The vacuum valve on a robot's elbow sits in an open tray that already has a floor, a front and a back, and it needs a lid that closes the rest. With x forward, y sideways from the middle and z up from the elbow axis, the tray spans x 17 to 165, its floor's underside is at z 190 and its walls end at z 273.5; four side tabs have their outer faces at y ±66, with M4 nuts at x 30 and 153, z 215 and 254. Air tubes inside loop up to z 267. Fitters open it often, dust and splashes fall on it, and 400 are wanted each year. The elbow leans forward as it works, by up to 62.5°, which turns the tray's back upward.

The tray leaves the top and two sides open, so a single U covers it: 2 mm DC01, laser-cut, bent twice, deburred and powder-coated. With no end flanges there are no corners to weld.

The U is 136 mm wide outside, so its sides lie against the tabs. It is 148 mm long, flush with the tray's front and back, and 88 mm high, down to the underside of the floor. The top's inner face lies at z 276, which is 9 mm over the tubes and 2.5 mm over the tray's walls. The lid therefore seats on its screws and never rocks on an edge.

Four 4.5 mm holes on each side meet the nuts. The bends have a 2 mm inner radius. With eight screws out, the lid lifts straight off and everything inside is open from above and both sides. Water runs off the top, but the joints are not sealed against a jet. Left bare, the 2.5 mm over the front and back walls would be an open slot at each end, and the back one faces upward when the elbow leans forward, so dust and splashes would fall in on the valve. After coating, a strip of soft self-adhesive closed-cell foam, 132 mm long, 10 mm wide and 4 mm thick, is therefore stuck under the top along each of these edges, its ends pressed into the bends. The walls squeeze it to 2.5 mm, so the lid is held down while its screws go in. Beside the walls the foam hangs to z 272, still 5 mm over the tubes. The 4 mm between the floor's side edges, at y ±62, and the lid stays open; it faces down and drains.

CAD program (CadQuery, mm):

```python
"""Box lid."""

import cadquery as cq

CLEAR = {2.5: 2.9, 3: 3.4, 4: 4.5, 5: 5.5, 6: 6.6, 8: 9, 10: 11, 16: 18}
BOX = dict(x=(17, 165), half=68, z=(190, 278), thick=2, bend=2, screws=[(x, z) for x in (30, 153) for z in (215, 254)])

(left, right), (low, high) = BOX["x"], BOX["z"]
half, t, bend = BOX["half"], BOX["thick"], BOX["bend"]


def block(width, height, radius):
    """A block along the lid, its two upper long edges rounded."""
    return (
        cq.Workplane("XY", origin=(left, 0, low))
        .box(right - left, width, height, centered=(False, True, False))
        .edges("|X and >Z")
        .fillet(radius)
    )


# After coating, a foam strip 132 x 10 x 4 is stuck under the top along its front and back edges
lid = block(2 * half, high - low, bend + t).cut(block(2 * (half - t), high - low - t, bend))

screw_holes = (
    cq.Workplane("XZ", origin=(0, half, 0))
    .pushPoints(BOX["screws"])
    .circle(CLEAR[4] / 2)
    .extrude(2 * half)
)
lid = lid.cut(screw_holes)

result = lid
```
